- Housing over the right drive wheel of a floor robot. Datum: the floor under the body's centre; x right, y back, z up, in mm.
- Wheel: 65 across, 16 wide, centred at x 100, y 3.4, z 32.5 when up.
- The wheel's arm swings 29° down about an axis along x at y -44.5, z 36. It turns on a sleeve of 27.6 at x 88 to 90.5 and on a pin of 6 at x 127 to 129.5. A cover from below holds the lower halves.
- The arm's top must stop at z 52.5. Set down hard, the wheel pushes up with 132 N.
- A tension spring pulls the arm's horn backward with 11.7 N, all the time, at x 120.5, z 62. Its far hook needs an anchor near y 21.
- A microswitch with two 2 mm holes, 6.5 apart, sits above the arm at x 110, y -35. A fin on the arm, at x 111.7 to 121.7, trips it at the end of the drop. The fin reaches 24 from the arm's axis, past the arm's top; it is upright then, and leans forward to y -55.4 when the arm is up.
- The chassis is flat at z 29, with posts for 2.6 mm screws at x 84, y -10; x 133.5, y -25; and x 118, y 29. The shell leaves a radius of 141 and a roof at z 70.5.
- 60,000 a year.

The spring never lets go, and ordinary plastics creep under such a load. Glass-filled nylon holds its shape, so I mould the frame from it, with 2.5 mm walls.

It is a box, open below. Its ceiling at 52.5 mm is the arm's upper stop. Only over the wheel does it rise to an arch, which leaves 1.7 mm round the tyre and ends at 69.2 mm, under the roof.

Two arches in the side walls form the upper halves of the bearings, 28 and 6.4 mm across, with 0.2 mm of play a side. They open downward with flanks that lean 3°, so that the arm enters from below and the mould's halves part cleanly.

A slot in the ceiling lets horn, spring and fin through. Behind it stands a three-sided post with a 1.4 mm notch for the spring's hook; its side walls brace it against the pull. Two 1.9 mm pegs locate the switch. Three lugs, 2.5 mm thick, take screws into the chassis.

The model, in CadQuery:

```python
"""Right wheel frame."""

import math
import cadquery as cq

WALL = 2.5
THIN = 1.8
DRAFT = 0.6
PLAY = 0.2
SHUT = 3  # the lean of a window's edges, where the mould's halves shut on each other
LARGE_CLEAR = 2.9
SIDES = (-1, 1)
DECK = 29
TOP = 73
FINE = 0.5
COARSE = 0.6
PINION = 12
WHEEL = 48
AXLE_TEETH = 48
STAGE = FINE * (PINION + WHEEL) / 2
ARM_L = 2 * STAGE + COARSE * (PINION + AXLE_TEETH) / 2
CASE_R = 14.5
CASE_H = 13
TYRE_D = 65
AXLE_Z = TYRE_D / 2
ARM_X = 108.7
PIVOT_Y = -44.5
PIVOT_Z = 36
ARM_TILT = math.degrees(math.asin((PIVOT_Z - AXLE_Z) / ARM_L))
AXLE_Y = PIVOT_Y + ARM_L * math.cos(math.radians(ARM_TILT))
ARM_EARS, EAR_D = [(44.4, s * 17.2) for s in SIDES], 5.2
SLEEVE_D = 28
TRUNNION_D = 6
HORN_H = 26.5
HORN_W = 6
HORN_T = 2.4
WELL_IN = 90.5
WELL_MID = 109.5
WELL_OUT = 127
WELL_STEP = 21.5
WELL_BACK = 37.7
FRAME_FRONT, FRAME_R, FRAME_LUGS, LUG_T = -61.5, 140.8, [(84, -10), (133.5, -25), (118, 29)], 2.5
SPRING_END = 21
SWITCH_PEG = 1.9
FIN, FIN_Z = (0.8, 3, CASE_R - 1, 24), 3  # it stands upright when the arm has dropped
DROP_SWITCH_AT = (ARM_X + 1.2, PIVOT_Y + FIN[1] + 6.1)


def sin(degrees):
    return math.sin(math.radians(degrees))


def cos(degrees):
    return math.cos(math.radians(degrees))


def lean(height, angle=DRAFT):
    """How far a drafted wall moves over that height."""
    return height * math.tan(math.radians(angle))


def block(x0, x1, y0, y1, z0, z1, angle=DRAFT):
    """A rectangle extruded from z0 to z1, narrowing by the draft angle on the way."""
    return (
        cq.Workplane("XY", origin=((x0 + x1) / 2, (y0 + y1) / 2, z0))
        .rect(x1 - x0, y1 - y0)
        .extrude(z1 - z0, taper=angle)
    )


def drilled(d, places, z0, z1):
    return cq.Workplane("XY", origin=(0, 0, z0)).pushPoints(places).circle(d / 2).extrude(z1 - z0)


ARM = cq.Plane(origin=(ARM_X, PIVOT_Y, PIVOT_Z), xDir=(0, cos(ARM_TILT), -sin(ARM_TILT)), normal=(1, 0, 0))
ARM_STOP = ARM.toWorldCoords((*ARM_EARS[1], 0)).z + EAR_D / 2
FRAME_TOP = ARM_STOP + WALL
SPRING_X, SPRING_Y, SPRING_Z = ARM.toWorldCoords((HORN_W / 2, HORN_H, CASE_H - HORN_T / 2)).toTuple()


def frame_solid(wall):
    """The wheel frame's outside (wall = WALL) or the room in it (0)."""
    x0, x1, x2, drop = WELL_IN - wall, WELL_MID + wall, WELL_OUT + wall, 0 if wall else 1
    front, step, back = FRAME_FRONT - wall, WELL_STEP + wall, WELL_BACK + wall
    bottom, top = DECK - drop, ARM_STOP + wall
    r = FRAME_R - WALL + wall
    rim = cq.Solid.makeCone(r, r - lean(top - bottom), top - bottom, cq.Vector(0, 0, bottom))
    body = (
        block(x0, x2, front, step, bottom, top)
        .union(block(x0, x1, front, back, bottom, top))
        .intersect(cq.Workplane(obj=rim))
    )
    tyre_room = (
        cq.Workplane("YZ", origin=(80, AXLE_Y, AXLE_Z))
        .circle((TYRE_D + 3.4) / 2 + wall)
        .extrude(40)
    )
    hood = block(x0, x1, FRAME_FRONT, back, bottom, TOP).intersect(tyre_room)
    return body.union(hood)


def saddle(d, x0, x1):
    """An arch that the arm's sleeve or trunnion swings in."""
    r, foot = d / 2, DECK - 1 - PIVOT_Z
    spread = r + lean(-foot, SHUT)
    return (
        cq.Workplane("YZ", origin=(x0, PIVOT_Y, PIVOT_Z))
        .moveTo(spread, foot)
        .lineTo(r, 0)
        .threePointArc((0, r), (-r, 0))
        .lineTo(-spread, foot)
        .close()
        .extrude(x1 - x0)
    )


def make_right_wheel_frame():
    x, y = DROP_SWITCH_AT
    frame = frame_solid(WALL)

    # the lugs, each rooted in the nearest wall
    roots = [(WELL_IN, FRAME_LUGS[0][1]), (WELL_OUT, FRAME_LUGS[1][1]), (FRAME_LUGS[2][0], WELL_STEP)]
    for (lug_x, lug_y), (root_x, root_y) in zip(FRAME_LUGS, roots):
        length = abs(lug_x - root_x) + abs(lug_y - root_y)
        frame = frame.union(
            cq.Workplane("XY", origin=((lug_x + root_x) / 2, (lug_y + root_y) / 2, DECK))
            .slot2D(length + 7, 7, 90 if lug_x == root_x else 0)
            .extrude(LUG_T)
        )

    # the spring's post, open to the front
    z0, z1 = FRAME_TOP - 1, SPRING_Z + 3
    post = (
        block(SPRING_X - 5.6, SPRING_X + 5.6, SPRING_END - 0.06, SPRING_END + THIN, z0, z1)
        .union(block(SPRING_X - 5.6, SPRING_X - 4, SPRING_END - 9, SPRING_END + THIN, z0, z1))
        .union(block(SPRING_X + 4, SPRING_X + 5.6, SPRING_END - 9, SPRING_END + THIN, z0, z1))
    )
    frame = (
        frame.union(post)
        .union(drilled(SWITCH_PEG, [(x + s * 3.25, y) for s in SIDES], FRAME_TOP - 1, FRAME_TOP + 5))
        .union(block(WELL_IN - 1.9, WELL_IN + 0.6, FRAME_FRONT, PIVOT_Y + 27, FRAME_TOP - 1, FRAME_TOP + 5))
    )

    # the room, with its corners rounded by half the wall round it
    room = frame_solid(0).edges("not <Z").fillet(WALL / 2)
    frame = (
        frame.cut(room)
        .cut(saddle(SLEEVE_D, 80, WELL_IN + 1))
        .cut(saddle(TRUNNION_D + 2 * PLAY, WELL_OUT - 1, WELL_OUT + 4))
    )

    # for horn and spring, and for the fin
    frame = frame.cut(
        block(SPRING_X - 4, SPRING_X + 4, PIVOT_Y, -6, ARM_STOP, FRAME_TOP + 1, 0)
    ).cut(
        block(ARM_X + FIN_Z - 0.5, SPRING_X + 4, PIVOT_Y - 12.5, PIVOT_Y + FIN[1] + 0.5, ARM_STOP, FRAME_TOP + 1, 0)
    )

    spring_notch = (
        cq.Workplane("YX", origin=(SPRING_X, SPRING_END + 1, SPRING_Z + 4))
        .rect(5, 1.4)
        .extrude(4.5, taper=DRAFT)
    )
    return frame.cut(drilled(LARGE_CLEAR, FRAME_LUGS, DECK - 1, DECK + 3)).cut(spring_notch)


result = make_right_wheel_frame()
```
